Amber light strips shine through windows that wrap the four upper corners of a robot's body. Each strip needs something firm to stick to: 800 pieces a year, the same at every corner if possible.

Measure inward from the body's outer faces, which meet in a 45 mm radius. The lens is glued behind the window and fills the depth from 1.5 to 4.5 mm. It is slid up from below after the strip is in place, so leave a few millimetres between the two. The strip is flexible, self-adhesive, 2.5 mm thick and 10 mm tall. It starts 83 mm from the corner's square point on the end face, and finishes 112 mm from it on the side face.

In height, the strip's middle is 18 mm below a flat steel flange that runs round inside the body. Your piece can hang from this flange, which is at least 30 mm wide. It carries a few grams.

The strip follows the body's corner, so its holder is a band rolled to a parallel curve. I take 1.5 mm DC01, laser-cut and rolled, which welds readily to the steel flange.

Its outer face lies 11 mm inside the body. With 2.5 mm of strip on it, the light's face is at 8.5 mm, and 4 mm remain to the lens at 4.5. That is the room in which the lens slides up. The band's outer radius is 45 − 11 = 34 mm, so the gap stays the same round the corner.

The band is 24 mm tall. Hung from the flange it reaches 24 mm down, while the strip ends 18 + 5 = 23 mm down, so the adhesive is backed over its full height. At both ends the band runs 4 mm past the strip.

It has no holes and is the same upside down. Turned over, one piece therefore fits left and right corners, front and rear.

The model, in CadQuery:

```python
"""Light holder. Welded under the flange, behind the lens. The strip sticks on it and shines outward.

Drawn in the front left corner: x and y run from the body's middle, with the front toward -y and the left side toward +x.
z = 0 is the band's mid-height, 12 mm below the flange.
"""

import cadquery as cq

half_w, half_l, corner_r = 215, 332, 45
skin = 1.5
light_x = 132
light_y = 220
lens_lap = 4
holder_inset = 11
holder_h = 24

inset = holder_inset
thickness = skin
lap = lens_lap
tall = holder_h

outside = corner_r - inset
inside = outside - thickness

strip = (
    cq.Workplane("XY")
    .moveTo(light_x - lap, inset - half_l)
    .hLineTo(half_w - corner_r)
    .tangentArcPoint((outside, outside))
    .vLineTo(lap - light_y)
    .hLine(-thickness)
    .vLineTo(corner_r - half_l)
    .tangentArcPoint((-inside, -inside))
    .hLineTo(light_x - lap)
    .close()
    .extrude(tall / 2, both=True)
)

result = strip
```
